Needed: 100,000 a year. An air bellows along the back of each digit of a rehabilitation glove pushes against a hard block at the knuckle. This part ties that block to the cloth.

Datum: cloth face z = 0, up from the hand; y toward the fingertip; x across.

- Cloth: at least 23 mm wide, doubled from y = 0 back to y = -17.
- Block foot: a plate 12 mm in x, y = -14 to 1, z = 2 to 3.4. Its stem spans y = -12.5 to -0.5. The block's body rests at z = 4.7, from y = -14 to 4.
- The block goes in along x after sewing and must stay in.
- The next sewn part, 21 mm wide and 1.2 mm thick, begins at y = 8 when the finger is straight.
- Loads: 13 N toward -y at z = 15 on closing; 8 N between this part and the next on opening.

The 13 N acts 10.3 mm above the block's seat, so it tips the block back and lifts its front. Over 14 mm of foot that puts about 10 N on the front lip of the slot. The lip is 1.3 mm thick, 12 mm wide and overlaps the foot by 1.5 mm: 10 x 0.75 / 3.4 = 2.2 MPa, which suits TPU.

TPU also lets a needle through. A 1.2 mm flange stands out 3 mm on both sides of the socket for the stitches. It runs from y = -17, the full lap of the cloth, to y = 8. There it butts against the next part and carries the 8 N, so the cloth does not have to.

The T slot is closed at one end. At the other a 0.5 mm catch, sloped outward, lets the foot ride in and holds it. The part is injection moulded. A slide as wide as the whole slot would lock behind the catch's square inner face. But the slot's middle, where the catch stands, is open upward, so the upper mould half forms it; one slide with two tongues, drawn toward +x, forms the grooves under the lips.

The part in FreeCAD (millimetres):

```python
"""Base anchor."""

import math

import FreeCAD as App
import Part
from FreeCAD import Vector

PITCH = 16  # from anchor to anchor, on the cloth; straight, the folds are all but closed
STRIP_W, STRIP_T, ANCHOR_W, ANCHOR_L, SOCKET_H = 21, 1.2, 15, 12, 4.7  # a flange to stitch through stands out on both sides of each socket
ROOT_L = 17  # the doubled cloth and the base anchor reach so far back from y = 0
COLLAR_L = 8
FOOT_W = 12
FOOT_Z = 2
FOOT_TOP = 3.4
LIP_L = 1.5
FOOT_PLAY, CATCH_W, CATCH_H = 0.1, 4, 0.5  # the catch that keeps the foot in
BLOCK_REAR = -14
KEY_Y = -6.5
BLOCK_FOOT = 2 * (KEY_Y - BLOCK_REAR)
DRAFT = 0.6


def rounded_rectangle(width, y0, y1, radius, z):
    """Wire of a rectangle with round corners, centred on x = 0, at height z."""
    x = width / 2
    r = radius
    up = Vector(0, 0, 1)
    return Part.Wire([
        Part.makeLine(Vector(-x + r, y0, z), Vector(x - r, y0, z)),
        Part.makeCircle(r, Vector(x - r, y0 + r, z), up, 270, 360),
        Part.makeLine(Vector(x, y0 + r, z), Vector(x, y1 - r, z)),
        Part.makeCircle(r, Vector(x - r, y1 - r, z), up, 0, 90),
        Part.makeLine(Vector(x - r, y1, z), Vector(-x + r, y1, z)),
        Part.makeCircle(r, Vector(-x + r, y1 - r, z), up, 90, 180),
        Part.makeLine(Vector(-x, y1 - r, z), Vector(-x, y0 + r, z)),
        Part.makeCircle(r, Vector(-x + r, y0 + r, z), up, 180, 270),
    ])


def anchor_slot(foot=COLLAR_L, middle=0):
    """T slot across the anchor, open toward +x, where the foot rides over a catch."""
    seat = (FOOT_W + FOOT_PLAY) / 2
    wide = foot + FOOT_PLAY
    narrow = foot - 2 * LIP_L + FOOT_PLAY
    slot = Part.makeBox(2 * ANCHOR_W, wide, FOOT_TOP - FOOT_Z, Vector(-seat, middle - wide / 2, FOOT_Z))
    slot = slot.fuse(Part.makeBox(2 * ANCHOR_W, narrow, SOCKET_H, Vector(-seat, middle - narrow / 2, FOOT_Z)))
    y = middle - CATCH_W / 2
    profile = Part.makePolygon([
        Vector(seat, y, FOOT_Z),
        Vector(ANCHOR_W / 2, y, FOOT_Z),
        Vector(seat + 0.4, y, FOOT_Z + CATCH_H),
        Vector(seat, y, FOOT_Z + CATCH_H),
        Vector(seat, y, FOOT_Z),
    ])
    catch = Part.Face(profile).extrude(Vector(0, CATCH_W, 0))
    return slot.cut(catch).removeSplitter()


rear = ROOT_L
front = PITCH / 2
foot = BLOCK_FOOT
middle = KEY_Y

length = ANCHOR_L - middle + (foot - COLLAR_L) / 2
y1 = ANCHOR_L / 2
y0 = y1 - length
inset = (SOCKET_H - STRIP_T) * math.tan(math.radians(DRAFT))
socket = Part.makeLoft([
    rounded_rectangle(ANCHOR_W, y0, y1, 1, STRIP_T),
    rounded_rectangle(ANCHOR_W - 2 * inset, y0 + inset, y1 - inset, 1 - inset, SOCKET_H),
], True, True)
socket = socket.makeFillet(0.6, [e for e in socket.Edges if e.CenterOfMass.z > SOCKET_H - 0.01])

strip = Part.Face(rounded_rectangle(STRIP_W, -rear, front, 0.5, 0)).extrude(Vector(0, 0, STRIP_T))
anchor = strip.fuse(socket).removeSplitter()
anchor = anchor.cut(anchor_slot(foot, middle)).removeSplitter()

result = anchor
Part.show(result)
```
